A robot's wheel bearing has to be held upright between two swinging arms while a drive shaft passes through to the wheel. From the wheel's axis and the plane of the arm hinges, the hinges lie 30 mm above and below on 8 mm shoulder screws with M6 threads, between bush faces 56.2 mm apart; the 47 mm bearing, 20.6 mm wide, starts 15 mm outboard, a 32 mm shaft joint turns inside as far as 12 mm outboard, and its set screw, 4.5 mm outboard, is tightened with a hex key after assembly. The wheel's rim begins 12.5 mm outboard, leaving a free radius of 49.5 mm up to its disc at 44.5 mm, but only 30 mm beside the wheel bolts' heads, which begin at 38.5 mm; expect 560 N upward at the wheel, 34 N m from sideways skids, mud and water, and an order of 800 a year.

One milled piece of 6061-T6 keeps the bearing seat square to the hinges. The seat is bored in a single set-up.

The body is a block 56 mm wide and 75 mm high that fits between the bushes with 0.1 mm of play a side. It ends 10 mm outboard, before the rim begins. From there a 55 mm round boss reaches into the rim to 41 mm, 3.5 mm short of the disc and 2.5 mm inside the bolt heads.

The bearing presses against a shoulder left by a 41 mm pocket, which also gives the shaft joint 4.5 mm of air all round. A circlip groove of 49.5 mm holds the bearing's outer side and leaves 2.75 mm of wall.

Each hinge screw's shoulder stands in a seat 4 mm deep, so its thread is spared most of the bending. A 5 mm cross hole lets the hex key reach the set screw.

The model, in OpenSCAD:

```openscad
// Carrier. Holds the wheel bearing between the arms; z points outward, y up.

$fn = 96;
FINE = 192;
eps = 0.01;

BOTH = [1, -1];
PIVOT_Z = 30;
BLOCK_H = 15;
PIN_D = 8;
PIN_SUNK = 4;
WIDE_LUG = 28;
LUG_Z = PIVOT_Z + BLOCK_H / 2;
// the first two are depths below the seat, the others chamfers
TAP_DEPTH = 13;
TAP_DRILL_DEPTH = 16;
BREAK = 0.4;
LUG_LEAD = 1;
YOKE_L = 28;
YOKE_THROAT = 13;
SET_SCREW_AT = (YOKE_L + YOKE_THROAT) / 2;
BEARING_W = 20.6;
BEARING_AT = 15;
BEARING_HOUSING = 46.98;
KEY_HOLE_D = 5;
BEARING_END = BEARING_AT + BEARING_W;
CARRIER_BODY_END = 10;
CARRIER_END = 41;
CARRIER_BOSS_D = 55;
POCKET_D = 41;
CLIP_GROOVE_D = 49.5;
CLIP_GROOVE_W = 1.85;
COLLAR_AT = 12;
KEY_HOLE_AT = COLLAR_AT - YOKE_L + SET_SCREW_AT;

back = -BLOCK_H / 2;
bore = BEARING_HOUSING;
groove_end = BEARING_END + CLIP_GROOVE_W;

// A round piece along z; each step is a diameter and where it lies.
module turned(steps) {
    rotate_extrude()
        polygon([for (s = steps) [s[0] / 2, s[1]]]);
}

// The tap drill's hole beyond a blind thread, with its point.
function drilled_end(d, start, depth) =
    [[d, -start], [d, -depth], [0, -depth - d / 2 / tan(59)]];

// Seat and M6 thread for a shoulder screw, from z = 0 downward.
module pivot_seat(sunk = PIN_SUNK) {
    turned(concat(
        [
            [0, eps],
            [PIN_D + 2 * BREAK, eps],
            [PIN_D + 2 * BREAK, 0],
            [PIN_D, -BREAK],
            [PIN_D, -sunk],
            [6, -sunk],
            [6, -sunk - TAP_DEPTH]
        ],
        drilled_end(5, sunk + TAP_DEPTH, sunk + TAP_DRILL_DEPTH)
    ));
}

module body() {
    translate([0, 0, back])
        linear_extrude(CARRIER_BODY_END - back)
            hull() {
                square([2 * WIDE_LUG - 2 * LUG_LEAD, 2 * LUG_Z], center = true);
                square([2 * WIDE_LUG, 2 * LUG_Z - 2 * LUG_LEAD], center = true);
            }
    cylinder(d = CARRIER_BOSS_D, h = CARRIER_END, $fn = FINE);
}

module bearing_bore() {
    turned([
        [0, back - eps],
        [POCKET_D, back - eps],
        [POCKET_D, BEARING_AT],
        [bore, BEARING_AT],
        [bore, BEARING_END],
        [CLIP_GROOVE_D, BEARING_END],
        [CLIP_GROOVE_D, groove_end],
        [bore, groove_end],
        [bore, CARRIER_END - BREAK],
        [bore + 2 * BREAK, CARRIER_END],
        [bore + 2 * BREAK, CARRIER_END + eps],
        [0, CARRIER_END + eps]
    ], $fn = FINE);
}

difference() {
    body();
    bearing_bore();
    for (side = BOTH, k = BOTH)
        translate([side * WIDE_LUG, k * PIVOT_Z, 0])
            rotate([0, side * 90, 0])
                pivot_seat();
    // a hex key reaches the yoke's set screw here
    translate([0, 0, KEY_HOLE_AT])
        rotate([0, 90, 0])
            cylinder(d = KEY_HOLE_D, h = 2 * (WIDE_LUG + eps), center = true);
}
```
